The control box of a honey stirrer has to be held above the machine's bridge at a readable slope. Datum: the bridge's top, midway between two M6 bolts that stand 64 mm apart from left to right. The lower edge of the box's flat back lies 26.2 mm behind the datum and 50.4 above it, and the back leans 40° rearward from vertical. It has four M5 threads, 32 mm either side of the datum and 35 and 100 mm up the back. The box weighs about 4 kg. Its emergency stop takes a leftward push of 150 N at 162 mm right, 42 behind and 197 above the datum. The place is splashed and wiped down. Annual need: 200.

The push on the emergency stop decides this part. It tips the stand sideways with 150 × 0.197 = 29.6 N m, so the right-hand bolt pulls with at most 29.6 / 0.064 = 460 N.

One strip of 4.76 mm 304, 100 mm wide, does the job with two folds: a 60 mm foot, a short riser and a 120 mm arm that leans 40° and lies flat on the box's back. Sideways the riser stands on edge, so the flat foot is the weaker place. The bolt's 460 N, 28 mm in front of the riser, bends half its width with 460 × 28 / (50 × 4.76² / 6) = 68 MPa, well below the yield of 205.

The foot points forward, away from the leaning arm, so its 6.6 mm holes can be reached from above before the box goes on. The arm has four 5.5 mm holes. The piece is laser-cut and folded with an inside radius of 1.3 thicknesses.

The part in OpenSCAD (millimetres):

```openscad
/*
Box stand.

The origin is on the bridge's top, under the middle of the riser: 28 mm behind the brief's datum. y points rearward.
RIM_Z and BOX_EDGE are counted from the middle of the tank's underside.
*/

$fn = 96;

PLATE_T = 4.76;
BEND = 1.3;  // inside radius of every fold, in thicknesses
CLEAR = [[2, 2.2], [3, 3.4], [4, 4.5], [5, 5.5], [6, 6.6], [8, 9], [10, 11]];
RIM_Z = 875;
DECK_Z = RIM_Z + PLATE_T;
BOX_D = 160;
BOX_EDGE = [232, -80, 1033];
BOX_LEAN = 40;
STAND_W = 100;
STAND_FOOT = 60;
STAND_ARM = 120;
STAND_BOLTS = [[-32, -28], [32, -28]];
STAND_SCREWS = [for (x = [-32, 32], y = [35, 100]) [x, y]];

knee = BOX_EDGE[2] - (BOX_D + PLATE_T / 2) * sin(BOX_LEAN) - DECK_Z;

half = PLATE_T / 2;
tip = [STAND_ARM * sin(BOX_LEAN), knee + STAND_ARM * cos(BOX_LEAN)];
across = [half * cos(BOX_LEAN), -half * sin(BOX_LEAN)];

// inside and outside of both folds
inside = BEND * PLATE_T;
outside = (BEND + 1) * PLATE_T;
foot_centre = [-half - inside, outside];
knee_centre = [half + inside, knee - (half + inside) * tan(BOX_LEAN / 2)];

function arc(centre, radius, from, to) =
    let (steps = ceil($fn * abs(to - from) / 360))
    [for (i = [0 : steps])
        let (a = from + (to - from) * i / steps)
        centre + radius * [cos(a), sin(a)]];

// the folded section, y to the right and z up
module section() {
    polygon(concat(
        [[-STAND_FOOT, 0]],
        arc(foot_centre, outside, -90, 0),
        arc(knee_centre, inside, 180, 180 - BOX_LEAN),
        [tip + across, tip - across],
        arc(knee_centre, outside, 180 - BOX_LEAN, 180),
        arc(foot_centre, inside, 0, -90),
        [[-STAND_FOOT, PLATE_T]]
    ));
}

module holes(points, size) {
    for (p = points)
        translate(p)
            cylinder(d = lookup(size, CLEAR), h = 4 * PLATE_T, center = true);
}

difference() {
    rotate([90, 0, 90])
        linear_extrude(height = STAND_W, center = true)
            section();

    // bolts
    holes(STAND_BOLTS, 6);

    // screws, square to the arm
    translate([0, 0, knee])
        rotate([90 - BOX_LEAN, 0, 0])
            holes(STAND_SCREWS, 5);
}
```
